Job: close the rear of a mirror door, protect the silvering and hold the glass forward. All positions are from the middle of the door's opening.
- The frame's opening is 217 x 294, with a 5 mm rebate all round; stiles and rails are 39 wide and 17 thick.
- The glass is 225 x 302. Its back lies 1.4 ahead of the frame's rear face, and four 2 mm foam pads fill that space, squeezed.
- With the door shut, this part enters the cabinet. A catch on one side comes to within 128 of the middle; the boards above and below are 175 and 178 away.
- Shelves start 17 behind the frame's rear face.
- A broken mirror must be replaceable.
- Steam gets in whenever the door is open. The yearly number is 200.

A flat panel does the job, and 4 mm plywood stays flat in steam better than thin solid wood. It is sawn to 247 x 324, drilled in a jig and oiled.

It laps the frame by 15 mm all round, 10 beyond the rebate. Its edge is then 123.5 from the middle, 4.5 clear of the catch, and it clears the boards by 13 and 16.

Since the glass must come out again, the panel is screwed and not glued. Eight holes of 2.8 mm, countersunk to 5 so that the heads lie flush, take 2.5 mm wood screws. They stand 10.5 mm outside the opening: 5.5 from the rebate and 4.5 from the panel's edge. Two on each side, 120 apart on the rails and 160 on the stiles, hold it against the push of the pads.

The model, in FreeCAD:

```python
"""Mirror backing."""

import FreeCAD as App
import Part
from FreeCAD import Vector

PLY = 4
DOOR_W = 295
DOOR_H = 372
FRAME = 39
OPEN_W, OPEN_H = DOOR_W - 2 * FRAME, DOOR_H - 2 * FRAME
BACKING_LAP, BACKING_SCREW = 15, 10.5  # from the edge of the opening
RAIL_SCREW_X, STILE_SCREW_Z = (-60, 60), (-80, 80)
BACKING_SCREWS = [(x, up * (OPEN_H / 2 + BACKING_SCREW)) for x in RAIL_SCREW_X for up in (-1, 1)]
BACKING_SCREWS += [(hand * (OPEN_W / 2 + BACKING_SCREW), z) for hand in (-1, 1) for z in STILE_SCREW_Z]
HOLE_25 = 2.8
SINK_25 = 5

width, height = OPEN_W + 2 * BACKING_LAP, OPEN_H + 2 * BACKING_LAP
result = Part.makeBox(width, PLY, height, Vector(-width / 2, 0, -height / 2))
for x, z in BACKING_SCREWS:
    top = Vector(x, PLY, z)
    hole = Part.makeCylinder(HOLE_25 / 2, PLY, top, Vector(0, -1, 0))
    sink = Part.makeCone(SINK_25 / 2, 0, SINK_25 / 2, top, Vector(0, -1, 0))
    result = result.cut(hole).cut(sink)

Part.show(result)
```
